A vibrating feeder bowl has a flat pan of 2 mm stainless sheet round it, which reaches 77.5 mm out from the bowl's wall and needs its free edge stiffened; ten a year. The pan's round edge has a radius of 252.5 mm about the bowl's axis and runs anticlockwise from 210° to 90°, with 0° toward a hopper whose upright face stands 258 mm from the axis. Between 90° and 210° parts leave for a track, and that side must stay open below. The bowl twists at about 75 Hz, which moves the edge up to 1.1 mm each way, and hops 0.35 mm.

A flat 2 mm sheet that overhangs 77.5 mm would not flutter at 75 Hz: with sound at 4.94e6 mm/s in the steel, it first rings at 0.162 x 2 / 77.5² x 4.94e6, or about 270 Hz. But its bare edge gives wherever a hand leans on it. A strip standing on edge below its rim stiffens it with little weight, and keeps the top clear for parts.

I cut the strip from 2 mm stainless steel 304, like the pan, roll it to an outside radius of 252.5 mm and weld it under the edge. It is 65 mm deep. Its outside is flush with the pan, so the 5.5 mm gap to the hopper remains.

It starts at 210.5°, just inside the pan's corner, and ends at 90°, so the outlet stays open. The arc is 1,051 mm long and weighs 1,051 x 65 x 2 x 7.9e-6 = 1.1 kg. At 75 Hz and 1.1 mm the edge sees 244 m/s², so the welds carry about 264 N, or 0.25 N per millimetre of arc.

The model, in CadQuery:

```python
"""Tie pan skirt. The bowl's axis is z, and 0 degrees is +x; z = 0 is the underside of the bowl's floor, 118.6 below the pan's top."""

import cadquery as cq

DECK_Z = 900
SHEET = 2
LEDGE = 170  # above DECK_Z
STEP_DOWN = 0.3
OUTLET_DROP = 1
TIE_TRACK_LEDGE = LEDGE + 2 * STEP_DOWN
TIE_PAN_Z = DECK_Z + TIE_TRACK_LEDGE + OUTLET_DROP
FLOOR_Z = 953
PAN_D = 505
SKIRT = 65
PAN_START = 210


def sector(radii, angles, zs):
    """Part of a ring about z."""
    return (
        cq.Workplane("XZ")
        .moveTo(radii[0], zs[0])
        .rect(radii[1] - radii[0], zs[1] - zs[0], centered=False)
        .revolve(angles[1] - angles[0], (0, 0), (0, 1))
        .rotate((0, 0, 0), (0, 0, 1), angles[0])
    )


def make_tie_pan_skirt():
    r, z1 = PAN_D / 2, TIE_PAN_Z - FLOOR_Z - SHEET
    return sector((r - SHEET, r), (PAN_START + 0.5, 450), (z1 - SKIRT, z1))


result = make_tie_pan_skirt()
```
